- Ties together the two upright cheeks behind a fork's backplate; at the lower place it also takes over the pull of the fork's deck, which ends on the plate's other side.
- Datum: rear face of the 12 mm backplate and the inner cheek's face.
- The cheeks' facing sides are 125 mm apart. A closing plate, 10 mm thick and welded to the rib, lies 40 mm behind the backplate.
- Pull from the deck: up to 52 kN, spread over the full width, 200,000 times.
- One place also carries a sensor junction box, 22 mm high, on two M4 screws: 62 and 98 mm from the inner cheek, 22 mm behind the backplate.
- Two places per fork, two forks: 160 a year. One shape for all would suit the shop.

What matters here is the joint to the backplate, since a pull that repeats 200,000 times finds any gap left at a weld's root. I bevel that edge 5 mm at 45° on both faces. A 12 mm plate then keeps a 2 mm land, and the weld can go right through.

At that joint the pull makes only 52,000 / (125 x 12) = 35 MPa. But it leaves through the two ends, into the cheeks, so the plate is also a short beam between them. Each end takes 26,000 / (40 x 12) = 54 MPa of shear, and the bending is at most 52,000 x 125 / 8 = 812,500 N mm. Alone, the plate would see 812,500 / (12 x 40² / 6) = 254 MPa, and a weld of class FAT 71 bears 153 MPa for 200,000 pulls. Backplate and closing plate make the beam 62 mm deep: 812,500 / (12 x 62² / 6) = 106 MPa, even if only a 12 mm strip of each helps. That holds, but the lower ribs need their 12 mm and the weld to the closing plate.

The outline is a rectangle of 125 x 40 mm that fills the space between cheeks, backplate and closing plate, so all four edges can be welded. Two holes are tapped M4 for the junction box; a 30 mm screw through the 22 mm box finds 8 mm of thread. Every rib gets them, and one laser-cut S355 part serves all four places.

The part in FreeCAD (millimetres):

```python
"""Carriage rib. x = 0 is the truck's middle, so the inner cheek's face lies at x = 115; y = 0 is the backplate's rear face, and z = 0 the middle of the rib's thickness."""

import FreeCAD as App
import Part
from FreeCAD import Vector

SIDES = (1, -1)  # right, left
FORK_X = 180  # middle of each fork and leg
FORK_W = 180
HEEL = -120
FORK_SIDE_T = 10
PLATE_T = 12
PLATE_BACK = HEEL + PLATE_T
OUTER_T = 20
INNER_T = 15
CHEEK_OUT, CHEEK_IN = FORK_X + FORK_W / 2 - FORK_SIDE_T, FORK_X - FORK_W / 2 + FORK_SIDE_T  # faces against the fork sides
RIB_W = 40
RIB_T = 12
RIB_BEVEL = 5

JUNCTION_AT = (195, PLATE_BACK + RIB_W / 2 + 2)
JUNCTION_SCREWS = [(JUNCTION_AT[0] + s * 18, JUNCTION_AT[1]) for s in SIDES]


def rib_blank():
    """Ties the two cheeks of a fork together; the lower one carries the deck's pull on behind the backplate."""
    x0, x1 = CHEEK_IN + INNER_T, CHEEK_OUT - OUTER_T
    blank = Part.makeBox(x1 - x0, RIB_W, RIB_T, Vector(x0, 0, -RIB_T / 2))
    holes = [Part.makeCylinder(4 / 2, RIB_T + 2, Vector(x, y - PLATE_BACK, -RIB_T / 2 - 1)) for x, y in JUNCTION_SCREWS]
    return blank.cut(holes)


rib = rib_blank()
# the two long edges at y = 0
bevelled = [e for e in rib.Edges if e.BoundBox.YMax < 0.01 and e.BoundBox.XLength > 1]
rib = rib.makeChamfer(RIB_BEVEL, bevelled)

result = rib
Part.show(result)
```
